This plate closes the underside of a robot's body and carries its electronics. Datum: x from the centre line, y from the body's rear face, z from the plate's underside, in mm.
- Body: inside 384 wide, y 3 to 267. Both front corners, beyond x ±132, end at y 262 already, to make room for the wheels. Both rear corners, beyond x ±104 and behind y 98, belong to the casters (inner corner radius 62). Screws come from below into M3 threads at x/y 0/9, ±98/9, ±186/115, ±186/245, ±75/261, whose faces lie at z 3.
- Main board: underside z 11, M3 at x −97, −65, 65 and y 57, 155.
- Computer: underside z 11, M2.5 at x 123.5, 172.5 and y 183, 241. Its memory card is reached through a 25 mm plugged hole at 148/248.5.
- Battery tray, 0.4 kg loaded: enters from below through 182 × 84 about −21/208, M3 at x −118, 76 and y 178, 238. Its own plate, 206 × 96 about the same point, laps the underside.
- A 4 mm cable bundle is tied down at −140/146.

The plate must lift out by hand. Dry halls; 20 a year.

The plate is printed flat in PETG, ribs upward, so nothing hangs over except a small tie bridge and the ends of four insert holes. It is 3 mm thick to fill the space under the body's threads, and 0.5 mm smaller than the body on each side.

The hatch takes out much of the middle, so a rib 2 wide and 5 high frames it and others run on to the edges. Round bosses bring both boards to z 11. The tray's bosses reach z 9, enough for M3 inserts set from below.

The outer screws lie 372 mm apart. At 0.2% of print error that is 0.7 mm, so the nine holes are slots of 4.6 × 3.6 that point at the plate's middle, where growth and shrinkage start. Notches in the side edges and openings behind the tray's ends give a finger hold. A saddle with a tunnel takes the cable tie.

The memory card's hole departs from the brief. At y 248.5 it leaves only 0.5 mm of plate before the front edge at y 261.5, and the edge's chamfer thins that to nothing at the top, so the plug can break it out. The hole therefore sits 2 mm further back, at y 246.5, which leaves 2.5 mm. The card's end, at y 247, still lies over it, with 12 mm of the hole in front for a fingertip. The lead engineer is asked to agree the new place.

CAD program (FreeCAD, mm):

```python
"""Floor. Here z counts from the ground, so the plate's underside lies at z 25; x and y are the brief's."""

import math
import FreeCAD as App
import Part
from FreeCAD import Vector

SIDES = (1, -1)  # right, left


def both(*points):
    """Each point on the right, then on the left."""
    return [(s * x, *rest) for x, *rest in points for s in SIDES]


def grid(x, y, across, along):
    """The corners of a rectangle about x, y."""
    return [(x + i * across / 2, y + j * along / 2) for i in SIDES for j in SIDES]


WIDTH = 390
NOTCH_X, NOTCH_Y = 135, 265  # inner corner of the wheel notches
CORNER_R, NOTCH_R = 5, 2
BOTTOM_Z = 25
WALL = 3
FLOOR = 3
FLOOR_PLAY = 0.5
FLOOR_Z = BOTTOM_Z + FLOOR
EDGE = 0.5  # broken edges and lead-ins
RIB_T, RIB_H, RIB_X, RIB_Y = 2, 5, 82, 66  # floor ribs
FINGER, FINGER_Y = (10, 20), 140  # finger holds beside the floor and the battery tray
BOSS_D = 9
BOSS_DEEP = 9
SPLIT_Y, BULKHEAD = 271, 4
GATE_Z = 51
MOTOR_TIE, SENSOR_TIE = 6, 4  # bundles in the cable ties
TIES = [*both((40, SPLIT_Y + 5, GATE_Z, MOTOR_TIE)), (-140, 146, FLOOR_Z, SENSOR_TIE)]  # only the last is on this plate
TIE_W = 2.5
TIE_T = 1
SADDLE_L, SADDLE_H, TUNNEL_W, TUNNEL_H = 9, 5, TIE_W + 1, TIE_T + 1
KEY_X = 75
LEDGE_SEAT = 6
LEDGES = [  # place on the wall, and turn
    *[((x, WALL), 0) for x in (-98, 0, 98)],
    *[((side * (WIDTH / 2 - WALL), y), side * 90) for side in SIDES for y in (115, 245)],
    *[((side * KEY_X, SPLIT_Y - BULKHEAD), 180) for side in SIDES],
]
INSERTS = {2.5: (3.5, 4), 3: (4, 5.7), 4: (5.6, 8.1), 5: (6.4, 9.5)}  # thread: hole, length
FLOOR_SLOT, FLOOR_MIDDLE = (4.6, 3.6), SPLIT_Y / 2  # the floor's slots point at its middle
CASTER_X = 166
CASTER_Y = 36
RECESS_R = 59
BATTERY_Y = 208
HATCH_X, HATCH, TRAY_LAP, TRAY_PITCH = -21, (182, 84), (12, 6), 60
TRAY = (HATCH[0] + 2 * TRAY_LAP[0], HATCH[1] + 2 * TRAY_LAP[1])
BOARD_Y = 100
BOARD_Z = 36
BOARD_HOLES = [(x, y) for x in (-97, -65, 65) for y in (-43, 55)]
PI_X, PI_Y, PI = 148, 202, (56, 85, 1.4)  # Raspberry Pi 4, its ports toward the rear
PI_HOLES = grid(0, 10, 49, 58)
CARD_HOLE = 25
CARD_SEAT = (PI_X, PI_Y + PI[1] / 2 + 2)  # leaves 2.5 of plate before the hole


def block(x, y, z, length, width, height, r=0):
    """A box centred on x, y and standing on z, its upright edges rounded by r."""
    box = Part.makeBox(length, width, height, Vector(x - length / 2, y - width / 2, z))
    if r:
        upright = [e for e in box.Edges if abs(e.Vertexes[0].Z - e.Vertexes[1].Z) > height / 2]
        box = box.makeFillet(r, upright)
    return box


def quarter(x, y, r, i, j):
    """A quarter circle about x, y, on the side that the signs i, j point to."""
    h = r * math.sqrt(0.5)
    return Part.Arc(
        Vector(x + i * r, y, BOTTOM_Z),
        Vector(x + i * h, y + j * h, BOTTOM_Z),
        Vector(x, y + j * r, BOTTOM_Z),
    ).toShape()


def line(x1, y1, x2, y2):
    return Part.makeLine(Vector(x1, y1, BOTTOM_Z), Vector(x2, y2, BOTTOM_Z))


def tub_room(play=0):
    """The plan of the body's inside, smaller by play on each side."""
    inset = WALL + play
    x, nose, step = WIDTH / 2 - inset, NOTCH_X - inset, NOTCH_Y - inset
    front = SPLIT_Y - BULKHEAD - play
    r = RECESS_R + inset  # the room that a caster swings in
    rear = CASTER_X - r
    edges = [line(-rear, inset, rear, inset), line(-nose, front, nose, front)]
    for s in SIDES:
        edges += [
            line(s * rear, inset, s * rear, CASTER_Y),
            quarter(s * CASTER_X, CASTER_Y, r, -s, 1),
            line(s * CASTER_X, CASTER_Y + r, s * x, CASTER_Y + r),
            line(s * x, CASTER_Y + r, s * x, step - NOTCH_R),
            quarter(s * (x - NOTCH_R), step - NOTCH_R, NOTCH_R, s, 1),
            line(s * (x - NOTCH_R), step, s * (nose + NOTCH_R), step),
            quarter(s * (nose + NOTCH_R), step + NOTCH_R, NOTCH_R, -s, -1),
            line(s * nose, step + NOTCH_R, s * nose, front),
        ]
    return Part.Face(Part.Wire(Part.sortEdges(edges)[0]))


def insert_hole(d):
    return INSERTS[d][0] / 2, INSERTS[d][1] + 1.8


def saddle(bundle):
    """The bridge that a cable tie runs under."""
    bridge = block(0, 0, 0, bundle, SADDLE_L, SADDLE_H)
    return bridge.cut(block(0, 0, 0, bundle, TUNNEL_W, TUNNEL_H))


def frame(x, y, inside):
    """A rib round a rectangle."""
    rib = block(x, y, FLOOR_Z, inside[0] + 2 * RIB_T, inside[1] + 2 * RIB_T, RIB_H, RIB_T)
    return rib.cut(block(x, y, FLOOR_Z, *inside, RIB_H))


def slot(length, width):
    """A cutter for a slot along x, through the plate."""
    c, r = (length - width) / 2, width / 2
    wire = Part.Wire([
        Part.Arc(Vector(c, -r, 0), Vector(c + r, 0, 0), Vector(c, r, 0)).toShape(),
        Part.makeLine(Vector(c, r, 0), Vector(-c, r, 0)),
        Part.Arc(Vector(-c, r, 0), Vector(-c - r, 0, 0), Vector(-c, -r, 0)).toShape(),
        Part.makeLine(Vector(-c, -r, 0), Vector(c, -r, 0)),
    ])
    return Part.Face(wire).extrude(Vector(0, 0, FLOOR))


LEDGE_PLACES = [App.Placement(Vector(x, y, FLOOR_Z), App.Rotation(Vector(0, 0, 1), turn)) for (x, y), turn in LEDGES]
FLOOR_SEATS = [tuple(place.multVec(Vector(0, LEDGE_SEAT, 0)))[:2] for place in LEDGE_PLACES]
BOARD_SEATS = [(x, BOARD_Y + y) for x, y in BOARD_HOLES]
PI_SEATS = [(PI_X + x, PI_Y + y) for x, y in PI_HOLES]
TRAY_SEATS = grid(HATCH_X, BATTERY_Y, HATCH[0] + TRAY_LAP[0], TRAY_PITCH)

cross = BATTERY_Y - (HATCH[1] + RIB_T) / 2
floor = tub_room(FLOOR_PLAY).extrude(Vector(0, 0, FLOOR))
floor = floor.makeChamfer(EDGE, [e for e in floor.Edges if e.CenterOfMass.z > FLOOR_Z - 0.01])

openings = [
    block(HATCH_X, BATTERY_Y, BOTTOM_Z, *HATCH, FLOOR),
    Part.makeCylinder(CARD_HOLE / 2, FLOOR, Vector(*CARD_SEAT, BOTTOM_Z)),
]
for x, y in both((WIDTH / 2 - WALL - FLOOR_PLAY, FINGER_Y)):  # finger holds at its own edges
    openings.append(block(x, y, BOTTOM_Z, 2 * FINGER[0], FINGER[1], FLOOR, CORNER_R))
for side in SIDES:  # and behind the tray's ends
    x = HATCH_X + side * (TRAY[0] / 2 + FINGER[0] / 4)
    openings.append(block(x, BATTERY_Y, BOTTOM_Z, 1.5 * FINGER[0], FINGER[1], FLOOR, CORNER_R))
floor = floor.cut(openings)

hatch_edges = [
    e for e in floor.Edges
    if abs(e.CenterOfMass.z - BOTTOM_Z) < 0.01
    and abs(e.CenterOfMass.x - HATCH_X) < HATCH[0] / 2 + 0.01
    and abs(e.CenterOfMass.y - BATTERY_Y) < HATCH[1] / 2 + 0.01
]
floor = floor.makeChamfer(EDGE, hatch_edges)

# ribs
raised = [frame(HATCH_X, BATTERY_Y, HATCH)]
rib_l = cross - WALL - RIB_T
for x, y in both((RIB_X, cross)):
    raised.append(block(x, y - rib_l / 2, FLOOR_Z, RIB_T, rib_l, RIB_H))
for y, wide in ((RIB_Y, 2 * RIB_X), (cross, WIDTH - 2 * (WALL + RIB_T))):
    raised.append(block(0, y, FLOOR_Z, wide, RIB_T, RIB_H))

for seats, top, d in ((TRAY_SEATS, BOTTOM_Z + BOSS_DEEP, BOSS_D), (BOARD_SEATS, BOARD_Z, BOSS_D - 1), (PI_SEATS, BOARD_Z, BOSS_D - 2)):
    for x, y in seats:
        raised.append(Part.makeCylinder(d / 2, top - FLOOR_Z, Vector(x, y, FLOOR_Z)))
raised.append(saddle(SENSOR_TIE).translated(Vector(*TIES[2][:3])))
floor = floor.fuse(raised).removeSplitter()

holes = []
for seats, thread in ((BOARD_SEATS, 3), (PI_SEATS, 2.5)):
    r, deep = insert_hole(thread)
    for x, y in seats:
        holes.append(Part.makeCylinder(r, deep, Vector(x, y, BOARD_Z - deep)))
for x, y in TRAY_SEATS:
    holes.append(Part.makeCylinder(*insert_hole(3), Vector(x, y, BOTTOM_Z)))
for x, y in FLOOR_SEATS:
    turn = math.degrees(math.atan2(y - FLOOR_MIDDLE, x))
    holes.append(slot(*FLOOR_SLOT).rotated(Vector(0, 0, 0), Vector(0, 0, 1), turn).translated(Vector(x, y, BOTTOM_Z)))
floor = floor.cut(holes).removeSplitter()

result = floor
Part.show(result)
```
